This housing carries the pivot of a hand exoskeleton's thumb drive; places in mm from the pivot, x forward, y along its axis, z up. It holds a 4 mm axle's end at y 4 to 8.5, behind a bearing's 6 mm inner ring, with an M2 screw; two 4 x 8 ferrules, 32.5 along the ropes that leave the 24 mm drum at 95 and 255 degrees, y 2.4; a 14.4 x 7.6 x 0.8 sensor board at x -14.8, y 5.6; and adjustable M3 stops at y 9, z ±8.7, for 3 mm drum pins on radius 9 that reach y 10 and stand at -59 and 145 degrees with the arm at 0, while the 10 mm arm swings down from 14 to 60 degrees. For the sensor, the drum carries a 14 mm ring magnet at y 4.8 to 6.8. A lid from x -25 forward closes it at y -5.6, with 2.2 mm tapping screws at x -21, z -9.2 and x -21.5, z 16. The housing's seat at z -12.5 has 3 mm pegs at (-37, -1) and (-25.5, -1) and M3 screws at (-31, -1) and (-16.3, -2); the drive gives up to 1.25 N·m; 100 a year.

The axle, ropes, stops and sensor all need their places in one body, so I print it in PA12, closed side down. Only the axle's seat needs a close fit. It is drilled and reamed to 4 mm in a jig, 4.7 mm deep. The program draws the part for printing, with this hole left out: a hole sintered at 4 mm can be 0.3 mm out, and at 4.3 mm it would be too wide to ream. With FOR_PRINT set to False, it draws the finished part for the workshop.

The cavity is 11.2 mm wide and open at the front, so the arm can swing. On the far side a round cheek of 12.4 mm radius rises to y 12.6. It gives depth for the axle's seat and for the 3.6 mm channels in which the drum's pins run. Two bosses on it hold inserts for the stop screws, each of which sees 1.25 / 0.0087 = 144 N at worst. The seat's 6 mm nose touches only the bearing's inner ring.

At the foot, the rear peg has a round 3.2 mm hole and locates the housing. The front peg has a slot and only aims it, so scatter in the peg spacing can't jam it. A pocket 6.8 mm deep beside the ferrules saves mass.

The part in CadQuery (millimetres):

```python
"""Thumb housing."""

import math
import cadquery as cq

HOUSING_HALF, CAVITY_HALF = 8, 5.6
HOUSING_REAR, HOUSING_FOOT, NOSE_R, LID_REAR = -40, -12.5, 15, -25
HOUSING_SIDE = [(HOUSING_REAR, HOUSING_FOOT), (-9, HOUSING_FOOT), (7.5, -13.6), (7.5, -18.4, 2), (NOSE_R, -18.4, 2.5), (NOSE_R, NOSE_R, 14.5),
                (-3.5, NOSE_R, 3), (-8, 21, 2), (-17, 21, 10), (HOUSING_REAR, 13.5, 2)]
HOUSING_CAVITY = [(-11, 25), (-11, 19), (-19, 14.5), (-22, 12), (-22, 7), (-17.7, 7), (-14.9, 1), (-14.9, -2.5), (-17.5, -5), (-17.5, -10.6), (-8.4, -10.6), (-8.4, -20)]
HOUSING_POCKET, HOUSING_POCKET_DEPTH = [(-38, -4.5, 2), (-27, -4.5, 2), (-27, 15, 2), (-38, 11.5, 2)], 6.8  # lightens it, beside the ferrules
STOP_R, STOP_PIN_D, STOP_PIN_L, STOP_PINS = 9, 3, 10, (-59, 145)  # ISO 2338 pins, and their angles on the arm
CHANNEL_W = STOP_PIN_D + 0.6
CHANNEL_Y = STOP_PIN_L + 0.4
ARM_OPEN, THUMB_STOP = 14, 60  # with a screw taken out, the channels end 2 degrees past these
CHEEK_R, CHEEK_Y, STOP_BOSS_D, STOP_BOSS_X = 12.4, 12.6, 7, 9
STOP_SCREW_Y = 9
STOP_SCREWS_Z = (-8.7, 8.7)
MAGNET_D = 14
MAGNET_T = 2
MAGNET_GAP = 0.4
ANGLE_BOARD = (14.4, 7.6, 0.8)
ANGLE_BOARD_X = -14.8
ANGLE_LEAD_D = 1.5
ANGLE_LEAD_Y = 7.1
THUMB_HOUSING_SIDE = [HOUSING_SIDE[0], (NOSE_R, HOUSING_FOOT, 12.5), *HOUSING_SIDE[5:]]
THUMB_LID_SCREWS = [(-21, -9.2), (-21.5, 16)]
TAPPING_L = 8
FOOT_SCREWS, FOOT_PEGS, FOOT_PEG_D = [(-31, -1), (-16.3, -2)], [(-37, -1), (-25.5, -1)], 3
FOOT_PEG_HOLE_D, FOOT_PEG_SLOT_L = FOOT_PEG_D + 0.2, FOOT_PEG_D + 0.8  # the rear peg locates the housing; the front one, in a slot, only aims it
FOOT_BOSS = (-18, -13), (-CAVITY_HALF, 1.2), (HOUSING_FOOT, -5.6)  # round the front screw's insert, beside the closing rope
ROPE_Y = 2.4
ROPE_FREE = 32.5
ROPE_LEAVES = [95, 255]  # where the opening and the closing rope leave the drum
FERRULE_D = 4
FERRULE_L = 8
DRUM_PITCH_D = 24
DRUM_W = 4.8
MAGNET_ROOM = DRUM_W + MAGNET_T + MAGNET_GAP
BEARING_BORE = 4
BEARING_W = 4
BEARING_LIP_D = 7.8
INNER_RING_D = 6
AXLE_END_Y = 8.5
AXLE_SEAT_L, AXLE_PILOT_D, AXLE_PILOT_L = AXLE_END_Y - BEARING_W + 0.2, BEARING_BORE - 0.2, AXLE_END_Y - BEARING_W + 0.7  # the axle's end stands in the cheek, in a seat reamed H7
FOR_PRINT = True  # leaves out the axle's hole, which is drilled and reamed after printing; False draws the finished part

X, Y, Z = cq.Vector(1, 0, 0), cq.Vector(0, 1, 0), cq.Vector(0, 0, 1)


def polar(r, degrees):
    return r * math.cos(math.radians(degrees)), r * math.sin(math.radians(degrees))


def rope_line(leaves):
    """From the pivot: the point where a rope leaves the drum, and the direction along the rope to its ferrule."""
    x, z = polar(DRUM_PITCH_D / 2, leaves)
    turn = math.radians(-leaves if z > 0 else 180 - leaves)
    return cq.Vector(x, ROPE_Y, z), cq.Vector(math.sin(turn), 0, math.cos(turn))


def side(y):
    """Sketches in x and z; extrudes toward -y."""
    return cq.Workplane("XZ", origin=(0, y, 0))


def outline(corners):
    """A closed sketch through corners (a, b) or (a, b, radius)."""
    points = [c[:2] for c in corners]
    sketch = cq.Sketch().polygon([*points, points[0]])
    for a, b, *radius in corners:
        if radius:
            sketch = sketch.reset().vertices(cq.selectors.NearestToPointSelector((a, b, 0))).fillet(radius[0])
    return sketch.reset()


def block(x, y, z):
    """A box between (from, to) on each axis."""
    size = [abs(b - a) for a, b in (x, y, z)]
    return cq.Workplane("XY").box(*size, centered=False).translate((min(x), min(y), min(z)))


def cylinder(at, way, d, length):
    return cq.Workplane(cq.Plane(at, normal=way)).circle(d / 2).extrude(length)


def lead_in(at, way, d, size=0.4):
    """A 45 degree chamfer at the mouth of a bore."""
    return cq.Workplane(obj=cq.Solid.makeCone(d / 2 + size, d / 2, size, cq.Vector(at), way))


def countersunk(at, way, screw, depth):
    """A clearance hole for an ISO 10642 screw."""
    d = screw + 0.3
    return cylinder(at, way, d, depth).union(lead_in(at, way, d, (2.24 * screw - d) / 2))


def insert_seat(at, way, screw, length):
    """The hole for a heat-set insert, with room for the screw's tip under it."""
    return cylinder(at, way, screw + 1, length).union(cylinder(at, way, screw + 0.3, length + 2.2))


def drilled(at, way, d, depth):
    """A blind hole that ends in the drill's point."""
    point = cq.Solid.makeCone(d / 2, 0, 0.3 * d, cq.Vector(at) + way * depth, way)
    return cylinder(at, way, d, depth).union(cq.Workplane(obj=point))


def housing_blank(corners):
    """Housing and lid as one body."""
    return (
        side(0).placeSketch(outline(corners)).extrude(HOUSING_HALF, both=True)
        .faces("|Y").edges().filter(lambda e: e.Center().z > 0).fillet(0.9)
    )


def stop_channel(pin, closed):
    """The way of a stop pin about the pivot."""
    start, end = pin - closed, pin - ARM_OPEN
    middle = (start + end) / 2
    inner, outer = STOP_R - CHANNEL_W / 2, STOP_R + CHANNEL_W / 2

    def tip(angle, turn):
        x, z = polar(STOP_R, angle)
        dx, dz = polar(CHANNEL_W / 2, angle + turn)
        return x + dx, z + dz

    return (
        side(CHANNEL_Y)
        .moveTo(*polar(outer, start))
        .threePointArc(polar(outer, middle), polar(outer, end))
        .threePointArc(tip(end, 90), polar(inner, end))
        .threePointArc(polar(inner, middle), polar(inner, start))
        .threePointArc(tip(start, -90), polar(outer, start))
        .close()
        .extrude(CHANNEL_Y - CAVITY_HALF)
    )


front = [(NOSE_R + 1, HOUSING_CAVITY[-1][1])]
cavity = [*HOUSING_CAVITY, *front, (front[-1][0], HOUSING_CAVITY[0][1])]
length, width, _ = ANGLE_BOARD

housing = housing_blank(THUMB_HOUSING_SIDE)
housing = housing.union(cylinder((0, CHEEK_Y, 0), -Y, 2 * CHEEK_R, CHEEK_Y - CAVITY_HALF))
for z in STOP_SCREWS_Z:
    housing = housing.union(cylinder((0, STOP_SCREW_Y, z), X, STOP_BOSS_D, STOP_BOSS_X))
housing = (
    housing
    .cut(block((LID_REAR - 0.2, 20), (-10, -CAVITY_HALF), (-25, 25)))
    .cut(side(CAVITY_HALF).polyline(cavity).close().extrude(2 * HOUSING_HALF))
    .union(block(*FOOT_BOSS))
    .cut(side(-HOUSING_HALF).placeSketch(outline(HOUSING_POCKET)).extrude(-HOUSING_POCKET_DEPTH))
)

# Room for the magnet, channels of the stop pins, and seats of the stop screws
housing = housing.cut(cylinder((0, CAVITY_HALF, 0), Y, MAGNET_D + 2 * MAGNET_GAP, MAGNET_ROOM - CAVITY_HALF))
for pin, z in zip(STOP_PINS, STOP_SCREWS_Z):
    seat = (STOP_BOSS_X, STOP_SCREW_Y, z)
    housing = (
        housing
        .cut(stop_channel(pin, THUMB_STOP))
        .cut(cylinder(seat, X, 4.4, NOSE_R - STOP_BOSS_X))
        .cut(insert_seat(seat, -X, 3, 4))
        .cut(cylinder(seat, -X, 3.3, STOP_BOSS_X + 1))
    )

# Pocket of the angle board, and the groove of its lead
housing = housing.cut(
    block((ANGLE_BOARD_X - length / 2 - 0.2, 0.4 - MAGNET_D / 2), (CAVITY_HALF, CHEEK_Y), (-width / 2 - 0.2, width / 2 + 0.2))
).cut(
    block((HOUSING_REAR, ANGLE_BOARD_X), (ANGLE_LEAD_Y - ANGLE_LEAD_D / 2 - 0.1, HOUSING_HALF), (-ANGLE_LEAD_D / 2 - 0.1, ANGLE_LEAD_D / 2 + 0.1))
)

# Seat of the axle; its nose bears on the inner ring only
housing = (
    housing
    .union(cylinder((0, MAGNET_ROOM, 0), -Y, BEARING_LIP_D - 0.6, MAGNET_ROOM - BEARING_W - 0.4))
    .union(cylinder((0, CAVITY_HALF, 0), -Y, INNER_RING_D, CAVITY_HALF - BEARING_W))
)
if not FOR_PRINT:
    housing = (
        housing
        .cut(drilled((0, BEARING_W, 0), Y, AXLE_PILOT_D, AXLE_PILOT_L))
        .cut(cylinder((0, BEARING_W, 0), Y, BEARING_BORE, AXLE_SEAT_L))
        .cut(lead_in((0, BEARING_W, 0), Y, BEARING_BORE, 0.3))
    )
housing = housing.cut(countersunk((0, CHEEK_Y, 0), -Y, 2, CHEEK_Y - AXLE_END_Y))

for x, z in THUMB_LID_SCREWS:
    housing = housing.cut(cylinder((x, -CAVITY_HALF, z), Y, 1.7, TAPPING_L - 0.5))
for leaves in ROPE_LEAVES:
    start, way = rope_line(leaves)
    housing = (
        housing
        .cut(cylinder(start, way, 1.6, ROPE_FREE))
        .cut(cylinder(start + way * ROPE_FREE, way, FERRULE_D + 0.1, FERRULE_L + 2))
    )
for x, y in FOOT_SCREWS:
    housing = housing.cut(insert_seat((x, y, HOUSING_FOOT), Z, 3, 4))

foot = cq.Workplane("XY", origin=(0, 0, HOUSING_FOOT))
housing = (
    housing
    .cut(foot.pushPoints(FOOT_PEGS[:1]).circle(FOOT_PEG_HOLE_D / 2).extrude(2))
    .cut(foot.pushPoints(FOOT_PEGS[1:]).slot2D(FOOT_PEG_SLOT_L, FOOT_PEG_HOLE_D).extrude(2))
)

result = housing
```
